A centrifuge rotor's steel hub stands in a round recess in the floor of its aluminium body, and spilled sample must not creep into the joint. Design the seal that closes it. The recess is 46.6 mm across and 1.5 mm deep. The hub's shoulder, 35 mm across, rests on the recess's bottom; around it the hub has a flat edge, out to 42 mm across, that stops 1.2 mm above the bottom. No pocket may remain in the floor where liquid can collect. The seal sees 121 °C steam, detergent and ethanol, and stays in for the rotor's life. We need 6,000 a year.

The gap is flat and parallel, so a flat ring does the job and can be cut from 1.5 mm silicone sheet on a steel-rule die. No mould is needed, and silicone bears the steam.

The sheet's thickness equals the recess's depth, so the ring lies flush with the floor outside the hub. Under the hub's edge it is squeezed by 0.3 mm, which is 20%.

I make it 47 mm across, 0.4 mm more than the recess, so that it fills the recess to the wall. The bore is 37 mm, and closes to about 36.6 mm when the ring is pressed into the recess. That leaves 0.8 mm all round the 35 mm shoulder, where the squeezed rubber can bulge without getting under the shoulder and lifting the hub. The ring is 5 mm wide, enough to lie flat while the hub is lowered in.

The model, in build123d:

```python
"""Red ring."""

from build123d import *

RED_D = 46.6
RED_BORE = 37
RED_T = 1.5
RED_OVERSIZE = 0.4


def ring(bore, outside, height):
    return [(bore / 2, 0), (outside / 2, 0), (outside / 2, height), (bore / 2, height)]


outline = ring(RED_BORE, RED_D + RED_OVERSIZE, RED_T)

with BuildPart() as part:
    with BuildSketch(Plane.XZ) as section:
        Polygon(*[corner[:2] for corner in outline], align=None)
        for r, z, radius in (corner for corner in outline if len(corner) == 3):
            fillet(section.vertices().sort_by_distance((r, z, 0))[0], radius)
    revolve(axis=Axis.Z)

result = part.part
```
